Design the driven link of a small robot's leg; 6,000 a year, used on both sides. Datum: hip axis, with the knee axis 52 mm away at angle 0°.

At the hip it sits on a servo horn 15 mm across, with a 6 mm centring spigot and four M2 threads on an 11 mm circle at 70°, 160°, 250° and 340°. A round cover, 22 mm across, clips through it with two hooks 3.1 mm wide, outer faces 9 mm from the axis, at 115° and 295°. At the knee it takes a flanged plain bush, 6 mm outside and 3 mm long under the flange; the pivot leaves 3.2 mm for the link and its end float.

In the same plane, a tyre of 32 mm radius comes to 44.5 mm from the hip, axle to axis, and 40.5 mm below the hip-knee line (toward 270°). The centre of another link's round end, radius 5 mm, comes to 11.7 mm above that line (toward 90°), 46 mm along it from the hip.

Loads: 0.44 N m from the servo, and 0.84 N m of sideways bending at the knee when the wheels are squeezed.

A flat link can be turned over for the other side, so one laser-cut blank of 3.04 mm 6061-T6 covers both legs. The horn and bush holes are drilled and reamed afterwards, and the link is anodised black.

The sideways bending sets the section. The knee eye has a 5 mm radius around a 5.97 mm press bore, which leaves 4 mm of metal: 840 N mm over 6.2 mm³ is 135 MPa, against a yield of about 240 MPa.

At the hip, a radius of 10.6 mm has room for screws and hook slots and still clears the tyre by about 1.9 mm. The upper edge runs tangent from hub to eye and passes the neighbouring link with 1 mm to spare. The lower edge is cut back to 2.8 mm from the centre line, which leaves 5.7 mm to the tyre. Three slanted slots lie between hub and eye.

The model, in CadQuery:

```python
"""Thigh."""

import math
import cadquery as cq

M2_CLEAR = 2.3
THIGH_L = 52
LINK_T = 3.04
EYE_R = 5
THIGH_HUB_R, THIGH_EDGE, THIGH_HUB_LEAVE, THIGH_EYE_LEAVE = 10.6, -2.8, 327, -125  # the lower edge, and the angles at which it leaves hub and eye
THIGH_SLOT, THIGH_SLOT_ANGLE = (8.6, 2.6), 33
THIGH_SLOTS = [(28 + 6.6 * k, 2.7 - 0.65 * k) for k in range(3)]
CAP_ANGLE = 25
HOOK_R = 9
HOOK_SLOT = (5.4, 2.2)
PLAIN_BEARING = (5, 6, 3.5, 10, 0.5)  # bore, outside, length, flange, its thickness
HORN_SCREW_R = 5.5
HORN_PILOT_D = 6


def polar(r, angle, about=(0, 0)):
    return (about[0] + r * math.cos(math.radians(angle)), about[1] + r * math.sin(math.radians(angle)))


LINK_SEAT_D = PLAIN_BEARING[1] - 0.03


def wrap(r, start, end, count=3):
    """The corners that make an outline follow a circle about the origin from one angle to another."""
    step = (end - start) / count
    return [(*polar(r / math.cos(math.radians(step / 2)), start + step * (k + 0.5)), r) for k in range(count)]


def outline(corners):
    """A closed sketch with rounded corners."""
    count = len(corners)
    points = [cq.Vector(x, y, 0) for x, y, _ in corners]
    ways = [(points[(k + 1) % count] - p).normalized() for k, p in enumerate(points)]
    bends = []
    for k, point in enumerate(points):
        before, after = ways[k - 1], ways[k]
        turn = math.atan2(before.cross(after).z, before.dot(after))
        r = corners[k][2]
        reach, bulge = r * math.tan(abs(turn) / 2), r / math.cos(turn / 2) - r
        bends.append((point - before * reach, point + (after - before).normalized() * bulge, point + after * reach))
    sketch = cq.Workplane("XY").moveTo(bends[0][0].x, bends[0][0].y)
    last = bends[0][0]
    for start, middle, end in bends:
        if (start - last).Length > 1e-5:
            sketch = sketch.lineTo(start.x, start.y)
        sketch = sketch.threePointArc((middle.x, middle.y), (end.x, end.y))
        last = end
    return sketch.close()


def thigh_outline():
    slope = math.degrees(math.asin((THIGH_HUB_R - EYE_R) / THIGH_L))
    eye = [(THIGH_L + x, y, r) for x, y, r in wrap(EYE_R, THIGH_EYE_LEAVE, 90 - slope)]
    hub = wrap(THIGH_HUB_R, 90 - slope, THIGH_HUB_LEAVE, 4)
    into = lambda centre, r, angle: (centre + (r - THIGH_EDGE * math.sin(math.radians(angle))) / math.cos(math.radians(angle)), THIGH_EDGE, 2)
    return [*hub, into(0, THIGH_HUB_R, THIGH_HUB_LEAVE), into(THIGH_L, EYE_R, THIGH_EYE_LEAVE), *eye]


HORN_SCREWS = [polar(HORN_SCREW_R, CAP_ANGLE + 45 + 90 * k) for k in range(4)]

thigh = outline(thigh_outline()).extrude(LINK_T)

slots = (
    cq.Workplane("XY")
    .pushPoints(THIGH_SLOTS)
    .slot2D(*THIGH_SLOT, THIGH_SLOT_ANGLE)
    .extrude(LINK_T)
)
hook_slots = (
    cq.Workplane("XY")
    .polarArray(HOOK_R - HOOK_SLOT[1] / 2, CAP_ANGLE + 90, 360, 2)
    .slot2D(*HOOK_SLOT, 90)
    .extrude(LINK_T)
)
holes = (
    cq.Workplane("XY")
    .circle(HORN_PILOT_D / 2)
    .pushPoints(HORN_SCREWS)
    .circle(M2_CLEAR / 2)
    .pushPoints([(THIGH_L, 0)])
    .circle(LINK_SEAT_D / 2)
    .extrude(LINK_T)
)

result = thigh.cut(slots).cut(hook_slots).cut(holes)
```
